Four of these hold a lift motor's mounting plate above a base plate and fix the motor's position sideways, so that its gear meshes at the right centre distance. Measured from the motor's axis they stand at ±34 mm both ways, between parallel faces with a reamed 9 mm hole at each end, 3.6 mm deep in the base and right through the 5 mm plate; an M6 screw passes along each and clamps with 8 kN. A gear 78 mm across its tips turns on the motor's axis in the same gap, on a hub that reaches 22 mm above the base; the place is dry and greasy, and 240 are needed a year.

The piece has to space and locate at once, so it is a sleeve with a spigot at each end, turned and parted from S235 bar and zinc-plated.

The body is 24 mm long, which leaves 2 mm above the gear's hub. Its axis lies 48.1 mm from the motor's, so a 12 mm outside diameter leaves 3 mm to the tooth tips. The shoulder that bears on the plate, 12 mm outside and 9 inside, has 49 mm². At 8 kN that is 162 MPa, below the yield of S235.

The spigots are 8.97 mm in diameter and 3 mm long. They have 0.03 mm of play in the reamed holes and bottom in neither. A plain sleeve would leave the position to the clearance round the screws. The 6.6 mm bore passes the M6 and leaves a wall of 1.2 mm at the spigots.

The model, in OpenSCAD:

```openscad
// Motor spacer.

$fn = 96;

MOTOR_SPACER = 24;
SPACER_SPIGOT = [9, 3];
CLEAR = 6.6;  // M6, ISO 273 medium
diameter = 12;
chamfer = 0.3;

spigot = SPACER_SPIGOT[0] - 0.03;
reach = SPACER_SPIGOT[1];

// The half section of the turned piece.
module half_section() {
    polygon([
        [CLEAR / 2, -reach],
        [spigot / 2 - chamfer, -reach],
        [spigot / 2, -reach + chamfer],
        [spigot / 2, 0],
        [diameter / 2, 0],
        [diameter / 2, MOTOR_SPACER],
        [spigot / 2, MOTOR_SPACER],
        [spigot / 2, MOTOR_SPACER + reach - chamfer],
        [spigot / 2 - chamfer, MOTOR_SPACER + reach],
        [CLEAR / 2, MOTOR_SPACER + reach]
    ]);
}

rotate_extrude()
    half_section();
```
